Please design the spring that brings a circuit breaker's handle back to off after a trip. It must still push at off, because that resets the trip catch. With the handle on, the linkage holds it there with about 41 N·mm, and the spring must stay well below this.

The handle swings 69°, up for on. Positions are from its axis, seen with forward on the right and up at the top; the handle turns anticlockwise to on.

The spring sits round a fixed 6.6 mm boss, inside a 9 mm pocket in the handle. Between case wall and pocket floor there are 2.9 mm. It can push against a fixed peg, 2.4 mm in diameter, 8 mm behind and 0.7 mm above the axis. On the handle it meets a face that, when on, looks down from 4.05 mm above the axis and ends 4.4 mm behind it.

The yearly quantity is 180,000, for a dry, closed case.

With 2.9 mm of depth and a turning load, a torsion spring fits best. It is coiled from 0.5 mm spring steel wire.

With the handle on it has 3.63 turns of 7.6 mm mean diameter. At 0.55 mm pitch they take 2.5 mm of the depth. The rate is E × I / length = 206,000 × 0.00307 / 87 = 7.3 N·mm per radian.

It is coiled 55° short of its place at off, so it still gives about 7 N·mm there. After another 69° it gives about 16 N·mm, well under the 41 that hold the handle on. The wire then sees 32 × 16 / (π × 0.5³), about 1,300 MPa, which drawn spring wire of this size stands.

Switching on winds the coil tighter. At its tightest it is 7.1 mm inside and still clears the 6.6 mm boss.

Both legs are straight and leave the coil at a tangent. The fixed one is 6.6 mm long and passes just beyond its contact with the peg. The other, 4.2 mm long, lies under the handle's face.

CAD program (CadQuery, mm):

```python
"""Handle spring, drawn as loaded with the handle on, not as coiled.

The origin is on the handle's axis. Seen as in the brief, z points at the viewer and x lies 224 degrees anticlockwise from forward.
"""

from math import acos, atan2, cos, degrees, hypot, radians, sin
import cadquery as cq

SWING = 76  # only places the peg; the handle itself swings 69 degrees
TORSION_R = 3.8
TORSION_WIRE = 0.5
TORSION_PITCH = 0.55
TORSION_LEGS = (6.6, 4.2)


def turned(point, angle):
    c, s = cos(radians(angle)), sin(radians(angle))
    return (point[0] * c - point[1] * s, point[0] * s + point[1] * c)


def bearing(a, b):
    return degrees(atan2(b[1] - a[1], b[0] - a[0]))


SPRING_PEG = turned((-2.6, -7.6), -SWING)
TORSION_START = bearing((0, 0), SPRING_PEG) % 360 + degrees(acos((TORSION_R + TORSION_WIRE / 2 + 1.2) / hypot(*SPRING_PEG)))
TORSION_TURNS = 4.25 - TORSION_START / 360


def coil_arc(diameter, radius, pitch, angle):
    """Part of a right-handed turn, from the x axis."""
    path = cq.Wire.makeHelix(pitch, pitch * angle / 360, radius)
    return cq.Workplane("XZ", origin=(radius, 0, 0)).circle(diameter / 2).sweep(path, isFrenet=True)


# Wound about z; the fixed leg leaves the coil on the x axis
angle, top = 360 * TORSION_TURNS, TORSION_TURNS * TORSION_PITCH
spring = (
    cq.Workplane("XZ", origin=(TORSION_R, -TORSION_LEGS[0], 0))
    .circle(TORSION_WIRE / 2)
    .extrude(-TORSION_LEGS[0])
)

arc = coil_arc(TORSION_WIRE, TORSION_R, TORSION_PITCH, angle / 8)
for n in range(8):
    spring = spring.union(
        arc.rotate((0, 0, 0), (0, 0, 1), n * angle / 8).translate((0, 0, n * top / 8))
    )

end_leg = (
    cq.Workplane("XZ", origin=(TORSION_R, 0, 0))
    .circle(TORSION_WIRE / 2)
    .extrude(-TORSION_LEGS[1])
    .rotate((0, 0, 0), (0, 0, 1), angle)
    .translate((0, 0, top))
)

result = spring.union(end_leg)
```
